A flat-bottomed slide closes the cleaning hatch in the underside of a hopper slope. A guide along each edge must hold it to the slope, let it move up and down by hand, and stop it at both ends.

Requirements, from the slope's face and the guide's mid-length:

1. The slide is 140 mm long and has a turned-up rim 26 mm high. It runs 125 mm, from 62.5 mm below the middle to 62.5 mm above.
2. The rim's outer side stands 1.5 mm from the guide, to leave room for a nut's flat head.
3. An M6 bolt enters that nut from outside, 13 mm from the slope. It clamps the slide anywhere and travels with it.
4. Meal pushes the slide outward with about 130 N, shared by two guides.
5. Dust, damp and ammonia; hosed weekly.
6. Two hatches on each machine: 480 guides a year.

An angle with its lip over the slide's rim does all three jobs, so the guide is 1.5 mm stainless 304, laser-cut and bent once. Its foot edge is welded to the slope.

The lip's underside is 26.3 mm from the slope, 0.3 mm more than the rim, so the slide moves freely but can't rattle far. The lip reaches 12 mm in from the web and covers the rim well past its 1.5 mm gap. The 65 N on each guide acts close to the web and bends the lip very little.

At 200 mm long the guide still holds 107.5 mm of the slide at either end of its travel. The slot is 131 mm long and 6.6 mm wide: less the 6 mm bolt, that leaves exactly 125 mm, so the slot's ends are the stops. The guide is symmetrical about its middle and fits either edge of the slide.

CAD program (OpenSCAD, mm):

```openscad
// Hatch guide. About the middle of its foot, on the face toward the slide. The slide's bolt clamps it, and stops at the ends of its slot.

$fn = 96;
eps = 0.01;

CLEAR_6 = 6.6;  // clearance hole
SHEET = 1.5;

HATCH_H = 110;
HATCH_LAP = 15;
SLIDE_DEPTH = 26;
SLIDE_TRAVEL = HATCH_H + HATCH_LAP;
SLIDE_PLAY = 0.3;
HATCH_GUIDE_L = 200;
HATCH_GUIDE_LIP = 12;

lip = SLIDE_DEPTH + SLIDE_PLAY + SHEET;

function arc(centre, r, start, end, steps = $fn / 4) =
    [for (i = [0 : steps])
        let (a = start + (end - start) * i / steps)
        centre + r * [cos(a), sin(a)]];

module slot(length, width) {
    hull()
        for (side = [-1, 1])
            translate([side * (length - width) / 2, 0])
                circle(d = width);
}

// Bent sheet, its section in y and z; the inside radius is one thickness.
module section() {
    bend = [-SHEET, lip - 2 * SHEET];
    polygon(concat(
        [[0, 0], [SHEET, 0]],
        arc(bend, 2 * SHEET, 0, 90),
        [[-HATCH_GUIDE_LIP, lip], [-HATCH_GUIDE_LIP, lip - SHEET]],
        arc(bend, SHEET, 90, 0)
    ));
}

module guide() {
    difference() {
        rotate([90, 0, 90])
            linear_extrude(height = HATCH_GUIDE_L, center = true)
                section();

        translate([0, SHEET + eps, SLIDE_DEPTH / 2])
            rotate([90, 0, 0])
                linear_extrude(height = SHEET + 2 * eps)
                    slot(SLIDE_TRAVEL + 6, CLEAR_6);
    }
}

guide();
```
